Cables run through the middle of a robot joint while its motor shaft spins round them. A lining must protect them, turn with the joint's output, and carry a magnet that reports the output's angle. 560 a year.

Datum: the floor of a 12 mm recess in the output ring; distances run toward the motor.
- The ring's bore is 10 mm and 7 mm long.
- A 10 mm rotary lip seal runs on the lining from 10.5 to 12.5 mm, at up to 3,000 rpm, and keeps grease out.
- The motor shaft's bore is 11 mm, and ends at 53.5 mm.
- The magnet is a ring 16 x 10 x 2 mm. Its far face must lie at 55.8 mm, 1.2 mm short of a circuit board with the sensor.
- Cables: cores side by side, 5.2 mm wide, that twist as the joint turns.
- Nothing may disturb the magnet's field.

Ordinary steel would draw the magnet's field away from the sensor, so I turn the tube from 6061. Bare aluminium would wear under the lip seal, which slides at π x 10 mm x 50 turns a second = 1.6 m/s. The tube is therefore hard anodised.

It is 9.95 mm outside, which leaves a film of adhesive in the output ring and the magnet, and 0.5 mm all round inside the spinning shaft. The bore is 8 mm: that gives the 5.2 mm of cores room to twist and leaves a wall of about 1 mm.

A head 11.8 mm across and 1 mm thick drops into the recess and sets the depth, so the tube's far end lies at 55.8 mm. The magnet is bonded flush with that end, and no one has to measure its gap. Both ends of the bore are chamfered, so that the cores do not chafe.

CAD program (FreeCAD, mm):

```python
"""Cable tube. Hard anodised, and 10 h11 for the lip seal that runs on it.

The recess floor, the brief's datum, lies at z = -2, and the motor toward -z.
"""

import FreeCAD as App
import Part
from FreeCAD import Vector

BOND = 0.05  # play of a bonded seat
BOARD = -59
TUBE = 10


def revolved(*corners):
    """A half section (r, z) about Z; a third number chamfers that corner."""
    points = []
    for k, (r, z, *size) in enumerate(corners):
        here = Vector(r, 0, z)
        if size:
            for other in (corners[k - 1], corners[(k + 1) % len(corners)]):
                toward = (Vector(other[0], 0, other[1]) - here).normalize()
                points.append(here + toward * size[0])
        else:
            points.append(here)
    half = Part.Face(Part.makePolygon(points + [points[0]]))
    return half.revolve(Vector(0, 0, 0), Vector(0, 0, 1), 360)


fit, end = (TUBE - BOND) / 2, BOARD + 1.2
part = revolved((4, -1, 0.5), (5.9, -1), (5.9, -2), (fit, -2), (fit, end, 0.3), (4, end, 0.3))

result = part
Part.show(result)
```
